Dust and wet cloths must not get past the wrapper's control panel. The panel is an aluminium plate, 236 x 152 mm and 2 mm thick with 4 mm corners, screwed on a plastic hood over a window of 204 x 120 mm. You design the seal behind the plate; it should also close round what comes through.

From the panel's centre (u, v), in mm, seen from outside with u to the right and v up:
- round keys, 12 across, at (20 and 46, 18 and 40), (14, 40 and 66, -36 and -14), (-56, -12) and (-64, -38)
- a display, 56 x 36, at (-52, 27)
- M4 screws at (±110.5, ±68.5)
- 4.2 mm standoffs at (-88, -10 and 88, ±47)

The keys have to keep moving freely. We need 150 a year.

One sheet can seal both the rim and the openings, so I make it as large as the plate instead of a frame with separate rings. The material is self-adhesive closed-cell EPDM sponge, 1.5 mm thick: it stays soft, withstands cleaning, and sticks to the plate before the panel goes on. A laser cuts it straight from the drawing, without a tool.

Round the window 16 mm of rubber lies on the hood, which leaves room for the screws inside the sealed band. But the four at the corners don't press it all round. Squeezed by 0.25 mm, the sponge pushes back with about 0.03 MPa, or 0.5 N per mm of band. Over the 221 mm between the screws of a long side, that would bow half the plate's width by some 4 mm (5wL⁴/384EI), so the rubber would lie loose in the middle. Over the 137 mm of a short side it would bow half the plate's length by 0.4 mm, which is also more than the squeeze. So the gasket has holes for four more M4 screws, at (0, ±68.5) and (±110.5, 0): over 110.5 mm, then the longest gap, the plate bows by only 0.1 mm (wL⁴/185EI). I ask the designers of the plate and the hood for 4.5 mm holes at the same four places, with a screw and nut for each.

The twelve key holes are 11.2 mm and the display's opening is 55.2 x 35.2 mm, each 0.8 mm under size. With 0.3 mm the rubber wouldn't surely touch all round: the sheet's play on its standoffs alone uses up 0.15 mm a side, and the keys' places on their board vary too. With 0.4 mm a side, 0.25 mm is left for that. The sponge then presses on a key with about 0.5 N in all, against some 2 N to push it, so the key should still spring back; try one panel before the batch is cut. Solid rubber would press over ten times as hard and could hold a key down.

Standoffs get 4.5 mm holes, since they only have to pass. The screws' holes lead on through the hood, and water that creeps under a head could run in along the thread. So all eight screw holes in the rubber are 3 mm, and it grips the screws. A screw can stand 0.25 mm off centre in the plate's 4.5 mm hole, and the sheet another 0.15 mm: 0.4 mm together. A 3 mm hole overlaps the screw by 0.5 mm a side; 3.5 mm would give only 0.25 mm.

The part in CadQuery (millimetres):

```python
"""Panel gasket, seen from outside; its upper face is glued to the plate."""

import cadquery as cq

CLEAR = {3: 3.4, 4: 4.5, 5: 5.5, 6: 6.6, 8: 9, 10: 11}
PANEL_L = 236
PANEL_W = 152
PANEL_BORDER = 15
GASKET_T = 1.5
PANEL_SCREWS = [(u * (PANEL_L - PANEL_BORDER) / 2, v * (PANEL_W - PANEL_BORDER) / 2) for u in (-1, 0, 1) for v in (-1, 0, 1) if u or v]  # at the corners and midway
SCREW_GRIP = 3  # the rubber's holes for the M4 screws, under size to seal on them
DISPLAY_AT, DISPLAY_L, DISPLAY_W = (-52, 27), 56, 36
KEYS = [(u, v) for u in (20, 46) for v in (18, 40)] + [(u, v) for u in (14, 40, 66) for v in (-36, -14)] + [(-56, -12), (-64, -38)]
KEY_D = 12
PANEL_POSTS = [(u, v) for u in (-88, -10, 88) for v in (-47, 47)]

play = -0.8  # it closes round the keys, the display and the screws

display = (
    cq.Workplane("XY")
    .center(*DISPLAY_AT)
    .rect(DISPLAY_L + play, DISPLAY_W + play)
    .extrude(GASKET_T)
    .edges("|Z")
    .fillet(1)
)

result = (
    cq.Workplane("XY")
    .rect(PANEL_L, PANEL_W)
    .extrude(GASKET_T)
    .edges("|Z")
    .fillet(4)
    .cut(display)
    .faces(">Z")
    .workplane(origin=(0, 0, GASKET_T))
    .pushPoints(KEYS)
    .hole(KEY_D + play)
    .pushPoints(PANEL_SCREWS)
    .hole(SCREW_GRIP)
    .pushPoints(PANEL_POSTS)
    .hole(CLEAR[4])
)
```
